- Keeps a clear space behind the door switch of a CO2 incubator while polyurethane foam rises in the cabinet wall. The switch must later draw out forward on its own lead.
- Datum: the switch's axis, at the rear face of the flat steel front frame.
- Switch: 9.9 mm body, 10.8 mm over its snaps, reaching 21 mm behind the frame.
- Lead: 4 mm thick, with 100 mm to spare, coiled in two turns of 16 mm mean diameter.
- The lead leaves at the back through a rubber bung, 8 mm long, made for a 25 mm bore.
- Height available: from the air jacket, 8.7 mm below the axis, to a case flange 21 mm above it.
- No foam may enter at either end.
- 2,000 a year.

A plain tube does this job: it needs only a closed wall, a flat end to glue to the frame and a round bore for the bung. PVC tube is sawn to length, so 2,000 a year need no tool.

The bung sets the bore at 25 mm, which also takes the coiled lead, 16 + 4 = 20 mm across. With a 1.5 mm wall the outside is 28 mm, in a gap of 29.7 mm. A 2.5 mm wall would make it 30 mm, too much.

The tube sits 6 mm above the switch's axis. Centred on the switch, it would reach 14 mm down and hit the jacket at 8.7 mm. Raised, it clears the jacket by 0.7 mm and the flange by 1 mm, and the switch's snaps still clear the bore by 1.1 mm.

Of the 70 mm length, the switch takes 21 and the bung 8. That leaves 41 mm for the coil, which is about 28 mm long.

The part in build123d (millimetres):

```python
"""Switch pocket. The origin is on the tube's own axis, 6 mm above the switch's, at the rear face of the front frame; z points to the back."""

from build123d import *

POCKET = (28, 1.5, 70)
AXES = {"x": (1, 0, 0), "y": (0, 1, 0), "z": (0, 0, 1)}
CUT = Mode.SUBTRACT


def across(axis, at):
    return {"x": Plane.YZ.offset(at), "y": Plane.XZ.offset(-at), "z": Plane.XY.offset(at)}[axis]


def prism(axis, span, sketch, mode=Mode.ADD):
    with BuildPart() as body:
        with BuildSketch(across(axis, span[0])):
            add(sketch)
        extrude(amount=span[1] - span[0], dir=AXES[axis])
    add(body.part, mode=mode)


def shape(kind, places, *sizes, **words):
    """A sketch of one figure at several places."""
    with BuildSketch() as sketch:
        with Locations(*places):
            kind(*sizes, **words)
    return sketch.sketch


def rod(axis, span, d, places=((0, 0),), mode=Mode.ADD):
    prism(axis, span, shape(Circle, places, d / 2), mode)


def drill(axis, span, d, places=((0, 0),)):
    rod(axis, span, d, places, CUT)


def tube(d, wall, length):
    with BuildPart() as part:
        rod("z", (0, length), d)
        drill("z", (0, length), d - 2 * wall)
    return part.part


result = tube(*POCKET)
```
